This pivot pin joins one handle arm of a pool robot to the hull. The handle swings on it and can also be set 6.6° askew, which tilts the pin. Lift on the pin is 100 N.

Along the pin's axis, from the hull's outer face, outward positive (mm):
- Arm: a bore from 1 to 20, 10.5 at its mouth and narrowing evenly to 10.1, closed by a 2.5 wall. A 4.2 × 16 thread-forming screw comes through that wall from outside.
- A loose roller, bore 10.7, from -8.5 to 0.8, runs in the hull's slot and carries the lift.
- The slot's back opening is 15.8 high and ends at -8.5. The pin must not pull out through it.
- Latch plate from -16.4 to -13.4 with notches 11 wide. The pin's inner end sits in one of them.

The pin goes in from inside the hull. It works wet, in chlorinated water. Quantity: 80,000 a year.

The pin turns and slides in wet plastic parts with no grease, and acetal does that without rusting. It is moulded and parted at its head.

The shank is 10.5 mm at the head and tapers slightly outward, so it enters the arm easily. The lift bends it most at the arm's mouth, about 5 mm from the roller's middle: 100 N × 5 / 103 mm³ = 4.9 MPa, so plastic is enough. A pilot hole 16 mm deep takes the screw, and a 5 mm core from the other end keeps the wall even.

A 21 mm head behind the 15.8 mm opening holds the pin in. At 6.6° its edge moves 10.5 × sin 6.6° = 1.2 mm, so the rim is only 1.6 mm thick and domed behind, which leaves 3 mm to the latch plate. The inner end is 10 mm with a rounded tip. Tilted across the 3 mm plate it needs 10.4 mm of the 11 mm notch.

CAD program (CadQuery, mm):

```python
"""Handle pin. Its head is small and domed and its end round, so that it tilts when the handle is set askew."""

import math
import cadquery as cq

THIN = 2.5
FINE = 0.6
PILOT = {4.2: 3.4}  # thread-forming screws
POD_DEEP = 8.5
PIN_D = 10
PIN_HEAD = 21
PIN_SEAT = 20
LATCH_BACK = -16.4


def lean(length, draft=FINE):
    return abs(length) * math.tan(math.radians(draft))


def turned(points):
    """Corners (radius, z), revolved about Z."""
    return cq.Workplane("XZ").polyline(points).close().revolve(360, (0, 0, 0), (0, 1, 0))


head, r = -POD_DEEP - 0.3, PIN_D / 2
post = r + 0.25
floor = PIN_SEAT - 16
pilot = (PILOT[4.2] + lean(PIN_SEAT - floor)) / 2  # at its size halfway down

pin = turned([
    (0, LATCH_BACK),
    (r - 0.05, LATCH_BACK),
    (r, head - THIN),
    (PIN_HEAD / 2, head - 1.6),
    (PIN_HEAD / 2, head),
    (post, head),
    (post - lean(PIN_SEAT - head), PIN_SEAT),
    (0, PIN_SEAT),
])
pin = pin.faces("<Z").edges().fillet(1.2)  # this end lies in a notch of the latch

bore = turned([
    (0, LATCH_BACK),
    (2.5, LATCH_BACK),
    (2.5 - lean(floor - LATCH_BACK), floor),
    (pilot - lean(PIN_SEAT - floor), floor),
    (pilot, PIN_SEAT),
    (0, PIN_SEAT),
])

result = pin.cut(bore)
```
